This piece closes the underside and nose of a small indoor quadcopter and forms the front of the battery's bay. Yearly need: 200,000.

Measure from the floor, midway between the rotors, nose to -y.
- Frame: the deck's underside is at z 16.5, 18.8 mm wide. Two bosses for 1.4 mm screws (heads 2.7) end at z 11.2, at (±6, -16.7). Ahead of the deck, the undersides of two cheeks climb from z 16.5 at y -21.1 to z 19.3 at y -24.7.
- Canopy: its lower edge at the front is at z 19.45, y -26, above this piece's nose.
- Strap: it crosses under the battery, its front face at y 10.9 at the top and 11.5 at the bottom. A recess in its floor, 8.4 mm wide and 0.8 deep, starts at z 5.9 and is free for this piece's rear end.
- Battery: 16.4 mm wide, underside at z 6.9, front at y -13.8. Over its first 3.6 mm it tapers toward the front, where it is 15.4 mm wide with its underside at z 8.3. It slides in from the tail.
- Lamp bezel: neck 4.8 mm across, on a level axis at x 0, z 13.2. Its flange leans forward 21 degrees, top edge foremost, centred at y -23.3, with a locking bead 0.85 mm behind it.

Keep above z 4, since the aircraft lands on its feet. It must come off for repair.

I mould it in polypropylene with 0.8 mm walls, which suits knocks and lets the bezel's bead snap in behind the nose wall. The trough is 18.4 mm wide with its bottom at z 5.9, so the battery has 0.2 mm below and at each side.

At the rear there are no screws. A tongue 8 mm wide slides into the strap's recess and lies flush with the floor of the bay, where its bevelled edge helps the battery in. Only the front needs the two screws. Their wells break out of the rounded sides, because the bosses stand close to the edge.

The nose leans 21 degrees to match the flange. The bezel's hole is 4.7 mm, a press fit on the 4.8 mm neck. It runs level while the mould opens upright, so a side slide forms it. Ten 1.3 mm vents pierce the bottom in two rows.

CAD program (FreeCAD, mm):

```python
"""Belly cover."""

import FreeCAD as App
import Part
from FreeCAD import Vector
import math

WALL = 0.8  # thickness of the skin
DRAFT = 1
SHUT_OFF = 3  # lean of faces along which the mould's halves pass each other
FAR = 40  # reach of a cutting sketch
RING_Z0 = 16.5
DECK_Z = RING_Z0
POST_D = 4.5
STRAP_Y0 = 10.9
STRAP_Y1 = 15
CLEAR_D = 1.7
WELL_D = 3.1
SEAT_T = 0.8
BELLY_SCREW_X, BELLY_SCREW_Y, BELLY_BOSS_Z = 6, -16.7, 11.2
BELLY_Z, BELLY_R, BELLY_HALF, BELLY_BLEND = 5.9, 3.3, 9.2, 8
BELLY_ROWS = [(-21, 7.7, 10.3), (-16.7, 8.7, 8.3), (-11.5, BELLY_HALF, BELLY_Z), (STRAP_Y1, BELLY_HALF, BELLY_Z)]
SHOULDER_Y, SHOULDER_LEAN = -20.5, 9
NOSE_Y, NOSE_Z, NOSE_LEAN, CHIN_Z, NOSE_HALF, NOSE_TAPER, NOSE_SPREAD, NOSE_END_Y = -25.7, 19.35, 21, 8.1, 6.3, 4.5, 4, -15
TONGUE_HALF = 4
VENTS, VENT_D, VENT_PITCH, VENT_Y = (5, 2), 1.3, 2.3, -10.3
LAMP_Z = 13.2
BEZEL_NECK_D = 4.8
BEZEL_NECK_L = 2.8


def tan(degrees):
    return math.tan(math.radians(degrees))


def both_sides(points):
    """An outline from its left half."""
    return points + [(-x, y) for x, y in reversed(points) if x]


def round_corner(before, corner, after, radius):
    """Start, middle and end of the arc that rounds a corner."""
    a = (before - corner).normalize()
    b = (after - corner).normalize()
    half_angle = a.getAngle(b) / 2
    setback = radius / math.tan(half_angle)
    middle = corner + (a + b).normalize() * (radius / math.sin(half_angle) - radius)
    return corner + a * setback, middle, corner + b * setback


def rounded_wire(points, radius):
    """A closed outline of four points, rounded at the first and the last."""
    p0, p1, p2, p3 = points
    a0, a1, a2 = round_corner(p3, p0, p1, radius)
    b0, b1, b2 = round_corner(p2, p3, p0, radius)
    curves = [
        Part.Arc(a0, a1, a2),
        Part.LineSegment(a2, p1),
        Part.LineSegment(p1, p2),
        Part.LineSegment(p2, b0),
        Part.Arc(b0, b1, b2),
        Part.LineSegment(b2, a0),
    ]
    return Part.Wire([curve.toShape() for curve in curves])


def prism(points, reach=FAR):
    """An outline of (y, z) points, run through to both sides."""
    corners = [Vector(-reach, y, z) for y, z in points]
    return Part.Face(Part.makePolygon(corners + corners[:1])).extrude(Vector(2 * reach, 0, 0))


def peg(x, y, d, z0, z1):
    """A drafted round boss or core pin that has this diameter at z0 and narrows up to z1."""
    return Part.makeCone(d / 2, d / 2 - (z1 - z0) * tan(DRAFT), z1 - z0, Vector(x, y, z0))


def trough(rows, rim_z, radius, inset, over, blend):
    """A body with round bilges and drafted sides through rows of (y, half width at the rim, bottom). blend rounds the knee at the last row but one."""
    top_z = rim_z + over
    loft_z = top_z + 1
    sections = []
    for y, half, bottom in rows:
        top, low = half - inset + (loft_z - rim_z) * tan(DRAFT), half - inset - (rim_z - bottom - inset) * tan(DRAFT)
        outline = both_sides([(low, bottom + inset), (top, loft_z)])
        sections.append(rounded_wire([Vector(x, y, z) for x, z in outline], radius - inset))
    hull = Part.makeLoft(sections, True, True)
    # one flat top across all rows, so that the knee's blend can run out through it
    hull = hull.common(Part.makeBox(2 * FAR, 2 * FAR, top_z, Vector(-FAR, -FAR, 0)))
    knee = [e for e in hull.Edges if all(abs(v.Y - rows[-2][0]) < 0.001 for v in e.Vertexes) and e.CenterOfMass.z < rim_z - 1]
    return hull.makeFillet(blend - inset, knee)


def over_belly():
    """All that lies above the belly cover's rim, which climbs to the nose."""
    rim = [(-2 * FAR, NOSE_Z), (NOSE_Y + 0.9, NOSE_Z), (SHOULDER_Y - 0.6, DECK_Z), (2 * FAR, DECK_Z)]
    return prism([*rim, (2 * FAR, 2 * FAR), (-2 * FAR, 2 * FAR)], 2 * FAR)


def nose_y(z):
    return NOSE_Y + (NOSE_Z - z) * tan(NOSE_LEAN)


def belly_body(inset=0.0):
    """The belly cover as one solid, or what lies so far inside its skin."""
    top = NOSE_Z + 1 + inset
    hull = trough(BELLY_ROWS, DECK_Z, BELLY_R, inset, top - DECK_Z, BELLY_BLEND)
    front = [(SHOULDER_Y + inset + (DECK_Z - z) * tan(SHOULDER_LEAN), z) for z in (0, DECK_Z + 1)]
    hull = hull.common(prism([*front, (FAR, DECK_Z + 1), (FAR, 0)]))

    plans = []
    for z in (CHIN_Z + inset, top):
        y, half = nose_y(z) + inset / math.cos(math.radians(NOSE_LEAN)), NOSE_HALF - inset - (NOSE_Z - z) * tan(NOSE_TAPER)
        outline = both_sides([(half, y), (half + (NOSE_END_Y - y) * tan(NOSE_SPREAD), NOSE_END_Y)])
        points = [Vector(px, py, z) for px, py in outline]
        if inset:
            plans.append(Part.makePolygon(points + points[:1]))
        else:
            plans.append(rounded_wire(points, 0.5))
    nose = Part.makeLoft(plans, True, True)
    return hull.fuse(nose)


def belly_pockets():
    """The screws' wells, which break out of the bilges."""
    return [peg(side * BELLY_SCREW_X, BELLY_SCREW_Y, WELL_D + 0.1, BELLY_Z - 1, BELLY_BOSS_Z - SEAT_T) for side in (1, -1)]


def lamp_hole(out):
    """The bezel's seat, from just inside the nose to so far in front of it."""
    return Part.makeCylinder(
        BEZEL_NECK_D / 2 - 0.05,  # press fit
        BEZEL_NECK_L + out,
        Vector(0, nose_y(LAMP_Z) + BEZEL_NECK_L, LAMP_Z),
        Vector(0, -1, 0),
    )


def belly_end(gap=0.1):
    """All that lies behind the cover's rear edge, which follows the strap."""
    return prism([(STRAP_Y0 - gap + (DECK_Z - z) * tan(SHUT_OFF), z) for z in (0, 2 * DECK_Z)] + [(FAR, 2 * DECK_Z), (FAR, 0)])


def make_belly_cover():
    cover = belly_body().cut(belly_body(WALL))
    cover = cover.cut(over_belly()).cut(belly_end())

    tip, top = STRAP_Y1 - 0.8, BELLY_Z + WALL  # the tongue rides up onto the strap, and leads the battery in
    tongue = prism([(STRAP_Y0, BELLY_Z), (tip - 0.7, BELLY_Z), (tip, BELLY_Z + 0.3), (tip, top - 0.15), (tip - 0.4, top), (STRAP_Y0, top)], TONGUE_HALF)
    cover = cover.fuse(tongue).removeSplitter()

    core = belly_body(WALL / 2)
    for side in (1, -1):
        boss = peg(side * BELLY_SCREW_X, BELLY_SCREW_Y, POST_D + 0.3, BELLY_Z, BELLY_BOSS_Z)
        cover = cover.fuse(boss.common(core))

    for tool in [*belly_pockets(), lamp_hole(2)]:
        cover = cover.cut(tool)

    columns, rows = VENTS
    vents = []
    for i in range(columns):
        for j in range(rows):
            x = (i - (columns - 1) / 2) * VENT_PITCH
            y = VENT_Y + (j - (rows - 1) / 2) * VENT_PITCH
            vents.append(Part.makeCylinder(VENT_D / 2, 3, Vector(x, y, BELLY_Z - 1)))
    cover = cover.cut(vents)

    for side in (1, -1):
        cover = cover.cut(Part.makeCylinder(CLEAR_D / 2, DECK_Z - BELLY_Z, Vector(side * BELLY_SCREW_X, BELLY_SCREW_Y, BELLY_Z)))
    return cover.removeSplitter()


result = make_belly_cover()
Part.show(result)
```
